- Purpose: lead a gearmotor's shaft out of a dry plastic box into pool water, hold its seal, and cool the motor.
- All lengths run outward from the motor's face.
- Motor: 19 mm spigot, 3 mm long; four M4 threads, 8 mm deep, on a 35 mm circle; 12 mm shaft, 14 mm long.
- Box wall: 5 mm thick, with a 42.2 mm hole. Its outer face has a recess round the hole, 48.4 mm across and 2 mm deep, for a 42 × 2.5 mm O-ring.
- Shaft seal: 12 × 22 × 7 mm.
- Screws: M4 × 16 with sealing washers 8.6 mm across and 1 mm thick.
- A fixed frame stands 15 mm from the motor's face.
- Heat: about 15 W. Pressure: 0.5 bar from outside. The box takes the motor's torque.
- Chlorinated water up to 35 °C; 40,000 a year.

Heat decides the material. A plastic flange would insulate the motor, so this is 6061 aluminium, clamped metal to metal against the motor's face and wet outside. Hard anodising protects it from pool water. Every surface but the four screw holes is round, so it is turned from bar and then drilled.

A 42 mm body passes through the wall, and a 53 mm collar, 3 mm thick, covers the O-ring's 48.4 mm groove. Outside pressure presses the collar onto its seat. The ring is squeezed by 0.5 of 2.5 mm.

The seal sits in a 22 mm bore, 7.5 mm deep. The boss round it is 25.6 mm across, which leaves 0.4 mm to the washers, and ends 12.5 mm from the motor, 2.5 mm short of the frame. A 19.1 mm bore behind the seal centres the flange on the motor's spigot. With 8 mm of metal and the washer under its head, each screw enters the motor by 7 mm.

CAD program (CadQuery, mm):

```python
"""Drive flange. Z runs outward along the shaft; the motor's face lies at z = 134, not at the origin."""

import math
import cadquery as cq

CHAMFER = 0.5
DRIVE_FACE_Y = 134
DRIVE_PCD = 35
DRIVE_SEAL_D = 22
SEAL_W = 7
SEAT_T = 5
COLLAR_T = 3
DRIVE_FLANGE = (42, 53, 12.5)
DRIVE_SPIGOT_D = 19
MOTOR_HOLE_D = 4.5


def polar(r, angle, about=(0, 0)):
    return about[0] + r * math.cos(math.radians(angle)), about[1] + r * math.sin(math.radians(angle))


def face_screws(pcd, about=(0, 0)):
    return [polar(pcd / 2, 45 + 90 * k, about) for k in range(4)]


def flange_profile(sizes, face, spigot, seal, seals):
    """A motor flange from its motor's face, as (radius, height): outside upward, then the bores downward."""
    (r, collar), top, under = [d / 2 for d in sizes[:2]], face + sizes[2], face + SEAT_T
    boss, floor = seal / 2 + 1.8, top - seals * SEAL_W - CHAMFER
    outside = [(r - CHAMFER, face), (r, face + CHAMFER), (r, under), (collar, under), (collar, under + COLLAR_T - CHAMFER), (collar - CHAMFER, under + COLLAR_T),
               (boss, under + COLLAR_T), (boss, top - CHAMFER), (boss - CHAMFER, top)]
    bore = spigot / 2 + 0.05
    return outside, [(seal / 2 + 0.3, top), (seal / 2, top - 0.8), (seal / 2, floor), (bore, floor), (bore, face + CHAMFER), (bore + CHAMFER, face)]


def drive_flange_profile():
    return flange_profile(DRIVE_FLANGE, DRIVE_FACE_Y, DRIVE_SPIGOT_D, DRIVE_SEAL_D, 1)


profile = drive_flange_profile()
pcd = DRIVE_PCD

outside, bores = profile
piece = (
    cq.Workplane("XZ")
    .polyline(outside + bores)
    .close()
    .revolve(360, (0, 0), (0, 1))
    .copyWorkplane(cq.Workplane("XY", origin=(0, 0, outside[-1][1])))
    .pushPoints(face_screws(pcd))
    .hole(MOTOR_HOLE_D)
)

result = piece
```
